A small gripper holds a 14 mm stem over 17 mm of its length, and this is the jaw's right half; two a year are made. The sliding jaw carries it on a stub 8 mm wide that projects 12 mm from the gripper's cover. With the jaws shut, the stub's outer face lies 8.5 mm from the centre plane and has an M3 thread 5 mm ahead of the cover. The stem lies on the centre plane, 18.5 mm above the stub's middle, with its end 10 mm ahead of the cover. A 6 mm feeler slides on the same axis behind the stem, also with the jaws shut. Each jaw meets the stem 2.5 mm from shut and opens 5 mm; the stem pushes back with up to 112 N.

A stem held by friction wants contact along its full length, so the seat is a 7 mm radius trough, bored about an axis 2.5 mm past the centre plane. It fits the stem just where the jaw meets it. The bore runs right through, so the feeler has 1.5 mm beside it even when the jaws are shut.

The jaw is milled from aluminium 7075-T6. Its nose reaches 27 mm ahead of the cover and tapers to a 2.5 mm wall, which keeps it slim beside the stem.

A slot 8.05 mm wide and 1 mm deep keys it to the stub, and one M3 screw with a sunk head pulls it home.

A 2.7 mm slot between nose and foot leaves a web 4.7 mm thick and 16.5 mm long, the weakest section. There 112 N × 13.5 mm = 1.5 N·m, over 61 mm³, gives about 25 MPa in bending, far below what the alloy bears.

The model, in build123d:

```python
"""Right pin jaw: a tapered nose with a round seat for a stem.

Drawn with the jaws shut: x out from the centre plane, y up from the stub's middle, z forward from the gripper's base, 67 mm behind the cover's front.
"""

from math import pi, radians, tan
from types import SimpleNamespace
from build123d import *

X = Vector(1, 0, 0)
Z = Vector(0, 0, 1)
G18 = 9.73  # G1/8, ISO 228
THREAD = {2: (0.4, 1.6), 2.5: (0.45, 2.05), 3: (0.5, 2.5), 4: (0.7, 3.3), 5: (0.8, 4.2), 6: (1, 5), 8: (1.25, 6.8), G18: (0.907, 8.8)}
CLEAR = {2: 2.4, 2.5: 2.9, 3: 3.4, 4: 4.5, 5: 5.5, 6: 6.6, 8: 9}
AIR = 6  # bar
WEDGE_ANGLE = 35
GUIDE_GAP = 0.15
SEAT_T = 1
GRIP = 2.5  # every jaw meets its work so far from shut, and its seat is cut there
L = SimpleNamespace(  # large gripper
    w=102, t=60, h=116, stroke=12, force=1050, peak=1190, opening=660, speed=130,
    seam=76.5, head_w=104, head_t=59, bevel=8, edge=0.8,
    cover_w=67, seat=9, cover_screw=4, cover_holes=(20.5, 25.5), cover_sink=4.6,
    port_x=28.5, port_z=24, duct_y=15, duct_d=4, cross_z=46,
    band=2.6, band_play=0.8, ear=9,  # of the gasket
    mount=8, mount_x=43, mount_z=35.5, mount_sink=12, sleeve=(12, 6),
    spare=(41, 22.5), label_holes=(-22, -32), label_z=72,
    bore=(56, 44), pilot=10.5, stop_d=26, piston=(12, 21), cord=3, groove=(2.55, 3.9),
    hub_d=20, hub_top=54, hub_step=(33.4, 3), rod=12, rod_end=52, rod_screw=6, screw_sink=6.5, screw_l=45, screw_seal=(10, 6.2),
    pocket_d=43.2, pocket_top=74.5, rod_cord=2, rod_groove=(15.3, 2.6),
    spring=dict(wire=4, outer=42, active_coils=5, free_length=83),  # 290 to 450 N, 500 to 780 MPa, 7 mm off solid
    well=(60, 15, 5.2), wedge=(52, 14, 7), wedge_z=(82, 96), wing=(3.3, 8.3, 14.3), mouth=0.5,
    jaw_x=(2, 81), jaw_z=(85, 124), jaw_w=18, rib_h=3.75, rib_w=4.6, ribs=(88, 95, 102), jaw_hole=(59, 117.5, 2),
    jaw_step=(17, 114.2), lid=(32, 38, 1.5), lid_y=14.5,
)
S = SimpleNamespace(  # small gripper
    w=40, t=26, h=66, stroke=5, force=200, peak=225, opening=140, speed=200,
    seam=47, head_w=35,
    seat=5.5, cover_screw=2.5, cover_holes=(14, 9.7), cover_sink=2.7, band=1.5, band_play=0.4,
    ports=((5, 10), (0, 38)), duct_d=2,
    mount=3, mount_x=16, mount_z=44, sleeve=(5, 4),
    bore=(26, 18), pilot=7, stop_d=12, piston=(10.5, 17.5), cord=1.5, groove=(1.25, 2),
    hub_d=10, hub_top=32, hub_step=(12.4, 1.5), rod=7, rod_end=30.5, rod_screw=3, screw_sink=3.3, screw_l=25, screw_seal=(6, 3.7),
    pocket_d=16.8, pocket_top=42, rod_cord=1.5, rod_groove=(9.5, 2),
    spring=dict(wire=1.6, outer=16, active_coils=5.5, free_length=36),  # 51 to 80 N, 520 to 820 MPa, 4 mm off solid
    well=(28, 9, 3.1), wedge=(24, 8, 3.6), wedge_z=(47.5, 55.5), wing=(1, 3.6, 6.2), mouth=0.3,
    jaw_x=(0.5, 18), jaw_z=(49, 79), jaw_w=11, rib_h=2, rib_w=2.2, ribs=(50.6, 55.2, 59.8),
    jaw_step=(8.5, 65.7), stub_w=8, stub_hole=72, lid=(35, 26, 1), lid_y=10.3,
)
for g in (L, S):
    g.lift = g.stroke / tan(radians(WEDGE_ANGLE))  # the piston's stroke
    g.ceiling = g.piston[1] + round(g.lift + 0.05, 1)  # stops the piston when the jaws are open
    g.floor = g.jaw_z[0] - GUIDE_GAP
    g.well_floor = g.wedge_z[0] - 0.5
    g.rod_seal = g.pocket_top + g.rod_groove[1] / 2
    g.spring_top = g.pocket_top - SEAT_T
    g.spring_l = g.spring_top - g.piston[1]
    g.thrust = AIR / 10 * g.bore[1] * (g.bore[0] - g.bore[1] + pi / 4 * g.bore[1])  # of the air under the piston
    g.rod_thread = g.piston[0] + g.screw_sink + g.screw_l - g.rod_end + 2 * THREAD[g.rod_screw][0]
SHAPED_X, SHAPED_Z, SHAPED_LOW, WORK_AXIS, SHAPED_SINK = (7.5, 18), (67.5, 84), -8.5, 18.5, 3.2
PIN_JAW = SimpleNamespace(top=25.5, crown=11, gap=2, nose_low=11.5, nose_x=7, nose_z=94, seat=14, seat_depth=17, slot=(5, 7.7, 13.3))
CUP_JAW = SimpleNamespace(top=31, gap=5, nose_low=5, brow=93, nose_x=13.5, nose_z=99, seat=26, seat_depth=10)
FEELER_PUSH = 7
for j in (PIN_JAW, CUP_JAW):
    j.feeler = j.nose_z - j.seat_depth + FEELER_PUSH  # its tip, at rest


def on(point, out):
    """A place on a face, with z pointing out of it."""
    return Plane(point, z_dir=out).location


def hole_shape(steps, lead, point):
    outline, top = [(0, 0)], 0
    for k, (d, depth) in enumerate(steps):
        outline += [(d / 2 + lead, 0), (d / 2, -lead)] if lead and not k else [(d / 2, -top)]
        outline.append((d / 2, -depth))
        top = depth
    with BuildPart() as shape:
        with BuildSketch(Plane.XZ):
            Polygon(*outline, (0, -top - point * steps[-1][0] / 2 / tan(radians(59))), align=None)
        revolve(axis=Axis.Z)
    return shape.part


def holes(places, *steps, lead=0, point=False):
    """Stepped holes (diameter, depth) in the piece being built; point leaves the drill's cone."""
    shape = hole_shape(steps, lead, point)
    with Locations(*places):
        add(shape, mode=Mode.SUBTRACT)


def jaw_fixing():
    """The key slot for the base jaw's stub, and the screw's hole."""
    with Locations((S.jaw_step[0], 0, 0)):
        Box(S.w, S.stub_w + 0.05, 2 * SHAPED_Z[1], align=(Align.MAX, Align.CENTER, Align.CENTER), mode=Mode.SUBTRACT)
    holes([on((SHAPED_X[1], 0, S.stub_hole), X)], (6, SHAPED_SINK), (CLEAR[3], SHAPED_X[1]))


j, (inner, outer), (rear, front) = PIN_JAW, SHAPED_X, SHAPED_Z
with BuildPart() as jaw:
    with BuildSketch(Plane.XY.offset(rear)):
        Polygon((inner, SHAPED_LOW), (outer, SHAPED_LOW), (outer, j.top - outer + j.crown), (j.crown, j.top), (j.gap, j.top), (j.gap, j.nose_low), (inner, j.nose_low), align=None)
    extrude(amount=front - rear)
    with BuildSketch(Plane.XZ.offset(-j.top)):
        Polygon((j.gap, front), (j.crown, front), (j.nose_x, j.nose_z), (j.gap, j.nose_z), align=None)
    extrude(amount=j.top - j.nose_low)
    holes([on((-GRIP, WORK_AXIS, j.nose_z), Z)], (j.seat, j.nose_z - rear))
    with Locations((j.slot[2], j.slot[0], front)):
        Box(outer, j.slot[1] - j.slot[0], 2 * front, align=(Align.MAX, Align.MIN, Align.CENTER), mode=Mode.SUBTRACT)
    jaw_fixing()

result = jaw.part
```
